Each end of a contactor's two poles needs a conductor that takes 63 A from a wire terminal to a contact tip, so 800,000 are needed a year. Measured outward from the middle of the moving bridge, the 5 mm tip is centred at 8 mm, a 2.6 mm plastic stud stands at 22.5, and the terminal screw presses at 31.2. The chassis holds the conductor in a bed 8.2 mm wide, from 4.6 to 26.1 mm. Beyond it, a steel cage 9.6 mm long, with a window 7 mm wide and 10 deep, surrounds the conductor and pulls a 25 mm² wire against its back; the wire needs 7 mm of that depth. The screw turns directly on the front with 3.5 Nm and may clamp with about 5 kN.

The conductor must carry 63 A with little heat and stay still while a screw turns on it. A flat blank does both, so I stamp it from copper, weld on the tip and silver plate the two together.

It is 8 mm wide in the bed and 2.5 thick. The weakest section is beside the stud's hole: 63 / ((8 - 2.7) × 2.5) = 4.8 A/mm². A thickness of 2.5 also leaves 0.5 mm spare in the cage's window once the wire has its 7 mm.

One round stud can't resist the screw's torque. The long straight sides do, against the bed: 3.5 Nm over 18 mm is 194 N.

Just before the bed ends, the strip narrows to a tongue 6.4 mm wide, which gives the cage 0.6 mm of side play. The tongue is 10.6 mm long, so the whole 9.6 mm cage clamps against copper.

The model, in CadQuery:

```python
"""Fixed contact."""

import cadquery as cq

SLIP = 0.1
SCREW_Z = 31.2
COPPER = 2.5
TIP_Z = 8
STRIP_W = 8
STUD_Z = 22.5
STUD_D = 2.6
CAGE = dict(width=10, wall=1.5, length=9.6)


def span(middle, size):
    return middle - size / 2, middle + size / 2


def widths(*rows):
    """A symmetric outline in y and z, from rows of (z, width)."""
    half = [(width / 2, z) for z, width in rows]
    return half + [(-y, z) for y, z in reversed(half)]


TONGUE_W = CAGE["width"] - 2 * CAGE["wall"] - 0.6
TONGUE_Z = span(SCREW_Z, CAGE["length"] + 1)
CONTACT_BLANK = widths((TIP_Z - 3.2, STRIP_W), (TONGUE_Z[0] - 1.5, STRIP_W), *[(z, TONGUE_W) for z in TONGUE_Z])

# A flat stamping with rounded corners
result = (
    cq.Workplane("YZ")
    .polyline(CONTACT_BLANK)
    .close()
    .extrude(COPPER)
    .edges("|X")
    .fillet(1.3)
    .faces(">X")
    .workplane(origin=(COPPER, 0, STUD_Z))
    .hole(STUD_D + SLIP)
)
```
